Datum: robot's centre on the floor, x forward, z up, mm.
- Upright wall beside the lift of a 500 kg under-cart robot; it alone holds two lift pivots, and shares a suspension pivot.
- Stands on a plate at z 33, between cross walls at x ±200. A guide deck lies on it at z 235, held by M6 screws at x ±20 and ±130; it must lie in one plane with seats outside the wall.
- Pivot pins, 20 diameter, at (170, 80), (-166, 210) and (54, 210), each flanged, with M5 screws 16 either side.
- A 60 square motor passes through at (0, 80) and swings 3.5° about (170, 80). Its sockets, 38 from its axis, must pass at assembly.
- Linkage screws with 24 mm heads go in from outside at (-85, 150), (-150, 147) and (70, 147).
- Each lift pivot takes 1.3 kN down and 1.5 kN along with the load in the middle, up to twice both with the load's centre 120 off it, and 6 kN in all at a hard stop.
- 400 a year.

Pins that stick out from one wall need a long seat, and the deck needs threads in the wall's edge. Both point to thick plate: 12.7 mm S235, cut by laser. An M6 thread in the top edge keeps 3.3 mm of steel each side.

The motor's opening is 88 wide and reaches up to z 128. That passes the sockets with 6 to spare, and leaves 6 above the motor at the top of its swing.

Two windows let the linkage screws in from outside: 109 x 102 at the rear and 121 x 44 at the front, with 12 mm corners. The plate above them stays whole round the lift pivots.

Welding moves things, so the precise faces come afterwards. The three pin seats are reamed in line in the finished frame, and the top edge is milled in the same plane as the outer seats. A blank cut to the finished size would leave nothing to mill or ream, so the program draws the wall as it goes to the welder: 1 mm taller, up to z 236, with its three pin holes at 19. Its four M6 threads are cut 15 deep from there, and 14 remain after milling. With its stock set to 0, the program shows the finished wall.

What is machined together with the wall needs the same stock. The designers of those pieces are asked for 1 mm more height on the outer seats, and for a 19 hole in the lug that shares the suspension pivot.

The part in build123d (millimetres):

```python
"""Side wall, ready to be welded in. Its top edge is milled in the welded chassis, in one plane with the deck seats, and its pin seats are reamed there.
Drawn flat: x is forward, y is the height above the floor (the brief's z), and z is the thickness."""

import math
from build123d import *

T_BASE = 7.94
T_WALL = 12.7
PITCH = {3: 0.5, 4: 0.7, 5: 0.8, 6: 1, 8: 1.25, 10: 1.5, 12: 1.75}
BOTH = (-1, 1)
GROUND = 25
BASE_TOP = GROUND + T_BASE
WALL_X = 200
WALL_TOP = 235
WALL_THREAD = 14
DECK_SCREW_X = (-130, -20, 20, 130)
WHEEL_D = 160
AXLE_Z = WHEEL_D / 2
PIVOT_X = 170
PIN_D = 20
PIN_PITCH = 32
CRANK_X = (-166, 54)
CRANK_Z = 210
HIGH = (Align.CENTER, Align.CENTER, Align.MAX)
UP = (0, 0, 1)


def rounded(corners):
    """A face through corners (x, y) or (x, y, radius)."""
    points, spans = [Vector(c[0], c[1]) for c in corners], []
    for k, corner in enumerate(corners):
        p, r = points[k], corner[2] if len(corner) > 2 else 0
        a, b = (points[k - 1] - p).normalized(), (points[(k + 1) % len(points)] - p).normalized()
        half = math.acos(max(-1, min(1, a.dot(b)))) / 2
        spans.append((p + a * (r / math.tan(half)), p + (a + b).normalized() * (r / math.sin(half) - r), p + b * (r / math.tan(half))) if r else (p,))
    edges = []
    for here, after in zip(spans, spans[1:] + spans[:1]):
        edges += [Edge.make_three_point_arc(*here)] if len(here) == 3 else []
        edges += [Edge.make_line(here[-1], after[0])] if (after[0] - here[-1]).length > 1e-6 else []
    face = Face(Wire(edges))
    return face if face.normal_at().Z > 0 else -face


def at(origin, z=UP, x=None):
    """A place whose z axis points along z."""
    return Location(Plane(origin, x or ((0, 1, 0) if abs(z[0]) > 0.5 else (1, 0, 0)), z))


def pierce(spots, d):
    with Locations(*spots):
        Circle(d / 2, mode=Mode.SUBTRACT)


def window(x0, y0, x1, y1, r=0):
    add(rounded([(x0, y0, r), (x1, y0, r), (x1, y1, r), (x0, y1, r)]), mode=Mode.SUBTRACT)


def drill(places, d, depth):
    """Holes that go in along -z of each place."""
    with Locations(*places):
        Cylinder(d / 2, depth, align=HIGH, mode=Mode.SUBTRACT)


def blind_tap(places, size, depth):
    """Threads at their major diameter, with the tap drill three pitches deeper."""
    core, deep = round(size - PITCH[size] + 0.01, 1), depth + 3 * PITCH[size]
    drill(places, size, depth)
    drill(places, core, deep)
    with Locations(*[place * Pos(0, 0, -deep) for place in places]):
        Cone(0, core / 2, 0.3 * core, align=HIGH, mode=Mode.SUBTRACT)


PIN_HOLES = [(s * PIN_PITCH / 2, 0) for s in BOTH]
WALL_PIVOTS = [(PIVOT_X, AXLE_Z), *[(x, CRANK_Z) for x in CRANK_X]]
WALL_PIN_HOLES = [(x + u, z) for x, z in WALL_PIVOTS for u, _ in PIN_HOLES]
stock = 1  # on the top edge's height and off the pin holes' diameter; 0 shows the finished wall
WALL_TOP_HOLES = [at((x, WALL_TOP + stock, T_WALL / 2), (0, 1, 0)) for x in DECK_SCREW_X]

with BuildPart() as wall:
    with BuildSketch():
        add(rounded([(-WALL_X, BASE_TOP), (-44, BASE_TOP), (-44, 128, 12), (44, 128, 12), (44, BASE_TOP), (WALL_X, BASE_TOP), (WALL_X, WALL_TOP + stock), (-WALL_X, WALL_TOP + stock)]))
        window(-175, 70, -66, 172, 12)  # windows for the linkage screws
        window(54, 131, 175, 175, 12)
        pierce(WALL_PIVOTS, PIN_D - stock)
        pierce(WALL_PIN_HOLES, 5)
    extrude(amount=T_WALL)
    blind_tap(WALL_TOP_HOLES, 6, WALL_THREAD + stock)

result = wall.part
```
